- This bar carries the knee drive of a walking exoskeleton and sets the thigh's length.
- Datum: knee axis, X up the thigh; Z 0 is the bar's outer face.
- Knee drive on the outer face: M5 screws from the inner side at X 84, 102 and 120; 4 mm dowels at X 93 and 111.
- An upper bar, 30 wide and 8 thick, lies on the same face. It has 5.5 mm holes every 10 mm, from 50 to 160 mm below the hip axis, and ends at 168.
- Hip to knee must set from 350 to 420 mm, always with two M5 screws.
- At the shortest setting a cap of 49 mm radius turns about the hip axis. It has a gate for a flat bar 30 wide, open to 41.4 mm from that axis.
- Thigh cuff on the inner face: two M5 screws at X 169 and 199. Cable guide on the outer face: M3 at X 161, Y ±9.
- Load: 430 N fore and aft at the cuff, acting 85 mm inboard of the inner face; 17.7 N m at the knee.
- 60 a year.

The cuff's force acts well inboard, so it twists the bar more than it bends it. At 30 × 8 mm the twist of 430 × 0.0895 = 38 N m makes about 70 MPa in the plain bar, low for 7075-T6. I mill it from plate.

Length setting decides the upper half. Tapped holes at X 220, 260 and 300 meet the upper bar's row. Up to 380 mm the screws use the lower pair, and beyond that the upper pair, so two screws always stand 40 mm apart. Rails 3 mm high, 30.2 mm apart, keep the bars in line while the screws are out. They end at X 298, outside the hip's cap at the shortest setting; the flat end runs on to 308 through the gate.

The drive's screws are countersunk on the inner face, toward the leg. Dowel holes are 4.02 mm, so the bar slips over dowels that stay in the drive.

The model, in FreeCAD:

```python
"""Lower thigh link."""

import FreeCAD as App
import Part
from FreeCAD import Vector

SIDES = (-1, 1)
THIGH = 350
LEAD_IN = 0.4


def both(points):
    """The points and their mirror images across X."""
    return [(x, s * y) for x, y in points for s in SIDES]


TAIL_SCREWS, TAIL_DOWELS = [(84, 0), (102, 0), (120, 0)], [(93, 0), (111, 0)]
LINK_DOWEL_D = 4
DOWEL_SLIP = 0.02  # the bar's holes are reamed oversize, and slip over the drive's dowels
LINK_T = 8
THIGH_W = 30
STEP = 10
KNOB_DOWN = 90
LOCK_SCREW_DOWN = 130
LENGTH_HOLES = range(50, 161, STEP)
LOWER_LINK_X, RAIL_X, RAIL_H = (74, 308), (205, 298), 3
GUIDE_SCREWS = both([(161, 9)])
CUFFS = {"thigh": (75, 33, 51, 184), "calf": (62, 28, 36, -175)}
CUFF_SCREW_PITCH = 30
CLEARANCE = {2: 2.4, 2.5: 2.9, 3: 3.4, 4: 4.5, 5: 5.5, 6: 6.6}


def holes(shape, points, d, mouth, bottom, lead=0.0):
    """Holes along Z from mouth to bottom, with a 45 degree lead-in at the mouth."""
    way = Vector(0, 0, 1 if bottom > mouth else -1)
    for x, y in points:
        start = Vector(x, y, mouth)
        shape = shape.cut(Part.makeCylinder(d / 2, abs(bottom - mouth), start, way))
        if lead:
            shape = shape.cut(Part.makeCone(d / 2 + lead, d / 2, lead, start, way))
    return shape


def sunk_holes(shape, points, thread, mouth, bottom):
    """Clearance holes, countersunk for ISO 10642 heads that lie flush."""
    return holes(shape, points, CLEARANCE[thread], mouth, bottom, (2.24 * thread - CLEARANCE[thread]) / 2)


def block(x, y, z):
    """A box between the limits x, y and z."""
    corner = Vector(min(x), min(y), min(z))
    return Part.makeBox(abs(x[1] - x[0]), abs(y[1] - y[0]), abs(z[1] - z[0]), corner)


def round_corners(shape, points, radius):
    """Fillet the upright edges of a plate at the points."""
    edges = [
        e for e in shape.Edges
        if any(abs(v.X - x) < 1e-4 and abs(v.Y - y) < 1e-4 for x, y in points for v in e.Vertexes[:1])
        and e.BoundBox.XLength < 0.01 and e.BoundBox.YLength < 0.01
    ]
    return shape.makeFillet(radius, edges)


def cuff_screws(limb):
    return [(CUFFS[limb][3] + s * CUFF_SCREW_PITCH / 2, 0) for s in SIDES]


start, end = LOWER_LINK_X
half, wide = THIGH_W / 2, THIGH_W / 2 + 3
edge = [(start, half), (RAIL_X[0] - 8, half), (RAIL_X[0] - 2, wide), (RAIL_X[1], wide), (end, half - 3)]
outline = [Vector(x, y, -LINK_T) for x, y in [*edge, *[(x, -y) for x, y in edge[::-1]]]]
part = Part.Face(Part.makePolygon([*outline, outline[0]])).extrude(Vector(0, 0, LINK_T))
part = round_corners(part, both(edge[:1]), 6)
part = round_corners(part, both(edge[1:2]), 8)
# Rails that guide the upper link
rails = [block(RAIL_X, (s * (half + 0.1), s * wide), (0, RAIL_H)) for s in SIDES]
part = part.multiFuse(rails).removeSplitter()
part = sunk_holes(part, TAIL_SCREWS, 5, -LINK_T, 0)
part = holes(part, TAIL_DOWELS, LINK_DOWEL_D + DOWEL_SLIP, 0, -LINK_T, LEAD_IN)
length_screws = [(THIGH - x, 0) for x in (LENGTH_HOLES[0], KNOB_DOWN, LOCK_SCREW_DOWN)]
part = holes(part, length_screws + cuff_screws("thigh"), 5, 0, -LINK_T)
part = holes(part, GUIDE_SCREWS, 3, 0, -LINK_T)

result = part
Part.show(result)
```
